- Side wall of the guard round a mower's belt drive. Datum: the rotor's axis and the outer face of the mower's side plate.
- The motor's axis is 288 away. It can move 2 further out and 8 in to tension the belt.
- Both pulleys are 108 across their flanges and lie 53 to 93 off the plate.
- The rotor's bearing reaches 86 from the axis at its corners. The motor's bolt heads reach 63 from its own.
- The motor lies behind the rotor, 29 degrees up. Two more parts lie on the plate's outer face. The skid's web, 5 thick, has its top edge 76 below the rotor's axis, so this wall crosses it. The rear roller's plate, 12 thick, has its upper front corner, rounded to 14, 193 behind that axis and 1 below it.
- A flat lid, 96 off the plate, stands on two posts between the pulleys. This wall is joined to it, and the two come off as one.
- Grass, dust and thrown grit; no load but knocks. 12 a year.

The wall follows what it encloses. At the rotor the bearing's corners decide: a 100 mm radius clears them by 14 mm. At the motor 70 mm is enough, and still leaves almost 14 mm to the pulley with the motor fully out. Two straight runs join the arcs. One large radius at both ends would make the guard stick out further and run about 2.5 mm into the rear roller's plate, which the wall now clears by 15 mm.

It is a strip of 2 mm DC01, 88 mm wide and about 1.1 m long, cut by laser and bent round. That is thick enough to take knocks and to weld to the lid without burning through. Its ends stay 6 mm apart on one straight run, so small errors in bending close up there and not at the lid.

The strip reaches from the lid to 8 mm short of the side plate, which leaves 3 mm over the skid's web. The lid therefore sits on its posts and not on the wall's edge, as long as that edge isn't bent by more than 3 mm toward the skid.

CAD program (OpenSCAD, mm):

```openscad
// Guard rim. z = 0 is its free edge, 8 off the side plate, and the lid lies at z = 88; x runs from the rotor's axis to the motor's.

$fn = 360;

SKIN = 2;
BELT_CENTRES = 288;
GUARD_DEPTH = 96;
GUARD_R = [100, 70];

module panel(x0, x1, y0, y1) {
    translate([x0, y0]) square([x1 - x0, y1 - y0]);
}

module guard_outline(grow) {
    hull() {
        circle(r = GUARD_R[0] + grow);
        translate([BELT_CENTRES, 0]) circle(r = GUARD_R[1] + grow);
    }
}

linear_extrude(height = GUARD_DEPTH - 8)
    difference() {
        guard_outline(SKIN);
        guard_outline(0);
        rotate(atan2(GUARD_R[0] - GUARD_R[1], BELT_CENTRES))
            panel(140, 146, -GUARD_R[0] - 10, -GUARD_R[1]);
    }
```
